- Turning part of a hub motor wheel: holds a tubeless tyre outside and the motor's magnets inside. Positions run outward from the middle plane.
- Tyre: seats 252 mm across, 46 mm between flanges of 260 mm. Its beads are 6 mm wide with a 251.6 mm bore, and hardly stretch. 2 bar.
- Magnet ring: 229.95 mm outside, from -4 to 6. Its gap to the fixed stator is only 0.7 mm.
- Bearing, 52 mm outside and 7 wide, from 12 to 19; it turns with the rim and must sit tight.
- The motor's cover closes the inner side: 244.6 mm plate from -16 to -13, eight M3 screws on 237 mm, spigot 229.96 mm. It holds the second bearing.
- A fixed lamp ring, 235 mm across, stands in the outer side from 22 outward.
- Inflation valve M5 x 5, reached from the inner side.
- Wheel load 1,550 N at a kerb; keep it light.
- 160 a year.

The magnet gap rules the making. With 0.7 mm all round, magnet seat, cover seat and bearing seat must share one axis, so all are turned in one chucking from a sawn slice of 6061. The bearing seat is 51.97 mm, a light press.

An unyielding bead of 251.6 mm must pass a 260 mm flange. From the seat it would need 126 + 130 = 256 mm. A well of 242 mm lets one side drop in, and 121 + 130 = 251 mm passes. It lies between -2 and 14, leaving 6 mm of metal over the magnets.

The web is 8.5 mm deep where it holds the bearing. Between 64 and 235 mm it is dished to 4 mm, which saves 0.49 kg a wheel. The outer lip's 237 mm bore clears the lamp ring by 1 mm.

The valve screws in beside the cover's screws, and a 2 mm cross hole leads its air to the tyre. Paint stays off the seats.

The model, in FreeCAD:

```python
"""Rim."""

import math

import FreeCAD as App
import Part
from FreeCAD import Vector

RIM_D, RIM_W, SEAT_D, SEAT_W = 260, 54, 252, 46
RIM_WELL_D, RIM_WELL_Z = 242, (-2, 14)  # takes one side of a bead while the other is lifted over the flange
VALVE_PCD = 239
VALVE_ANGLE = 22.5
VALVE_L = 6
AIR_D = 2
RIM_LIP_D, RIM_MOUTH_D = 237, 245  # inside the outer and the inner lip
ROTOR_D = 230
STATOR_Z = -3
STATOR_STACK = 8
WEB_Z, WEB_T, WEB_DISH = (12, 20.5), 4, (64, 235)  # the web is dished from its outer face
COVER_Z = (-16, -13)
COVER_PCD = 237
COVER_SCREWS = 8
HUB_BEARING = (40, 52, 7)
LEAD_IN = 0.5
RIM_TAP = 7
BEARING_PRESS = 0.03
PITCH = {3: 0.5, 4: 0.7, 5: 0.8, 6: 1}


def section(corners):
    """Half section (radius, z) of a round piece."""
    points = [Vector(r, 0, z) for r, z in corners]
    return Part.Face(Part.makePolygon(points + points[:1]))


def rod(d, start, way, length):
    return Part.makeCylinder(d / 2, length, Vector(*start), Vector(*way))


def circle_of(pcd, count, start=0):
    angles = [math.radians(start + 360 * k / count) for k in range(count)]
    return [(pcd / 2 * math.cos(a), pcd / 2 * math.sin(a)) for a in angles]


def holes(d, spots, z0, z1):
    return [rod(d, (x, y, min(z0, z1)), (0, 0, 1), abs(z1 - z0)) for x, y in spots]


def tapped(d, spots, mouth, floor):
    """Blind threads from mouth to floor, with the core drilled three pitches further."""
    return holes(d, spots, mouth, floor) + holes(d - PITCH[d], spots, floor, floor + 3 * PITCH[d] * (1 if floor > mouth else -1))


COVER_HOLES, VALVE = circle_of(COVER_PCD, COVER_SCREWS), circle_of(VALVE_PCD, 1, VALVE_ANGLE)
AIR_START = (*circle_of(SEAT_D, 1, VALVE_ANGLE)[0], COVER_Z[1] + VALVE_L + 1)
AIR_WAY = (-VALVE[0][0], -VALVE[0][1], 0)


def rim_section():
    r, w, (web0, web1), bearing, shoulder = RIM_D / 2, RIM_W / 2, WEB_Z, (HUB_BEARING[1] - BEARING_PRESS) / 2, STATOR_Z + STATOR_STACK + 1
    lip, mouth, rotor, bore = RIM_LIP_D / 2, RIM_MOUTH_D / 2, ROTOR_D / 2, HUB_BEARING[1] / 2 - 2
    return [(bore, web1), (lip, web1), (lip, w - 1), (lip + 1, w), (r - 1, w), (r, w - 1), (r, SEAT_W / 2), (SEAT_D / 2, SEAT_W / 2), (SEAT_D / 2, -SEAT_W / 2), (r, -SEAT_W / 2), (r, 1 - w), (r - 1, -w),
            (mouth + LEAD_IN, -w), (mouth, LEAD_IN - w), (mouth, COVER_Z[1]), (rotor + LEAD_IN, COVER_Z[1]), (rotor, COVER_Z[1] + LEAD_IN), (rotor, shoulder), (rotor - 2, shoulder), (rotor - 2, web0),
            (bearing + LEAD_IN, web0), (bearing, web0 + LEAD_IN), (bearing, web0 + HUB_BEARING[2]), (bore, web0 + HUB_BEARING[2])]


def revolved(corners):
    return section(corners).revolve(Vector(0, 0, 0), Vector(0, 0, 1), 360)


def ring(bore, outside, z0, z1):
    return revolved([(bore / 2, z0), (outside / 2, z0), (outside / 2, z1), (bore / 2, z1)])


rim = revolved(rim_section())
rim = rim.cut([ring(*WEB_DISH, WEB_Z[0] + WEB_T, WEB_Z[1]), ring(RIM_WELL_D, RIM_D, *RIM_WELL_Z)]).removeSplitter()
rim = rim.cut(tapped(3, COVER_HOLES, COVER_Z[1], COVER_Z[1] + RIM_TAP) + tapped(5, VALVE, COVER_Z[1], COVER_Z[1] + VALVE_L)).removeSplitter()
rim = rim.cut(rod(AIR_D, AIR_START, AIR_WAY, (SEAT_D - VALVE_PCD) / 2)).removeSplitter()

result = rim
Part.show(result)
```
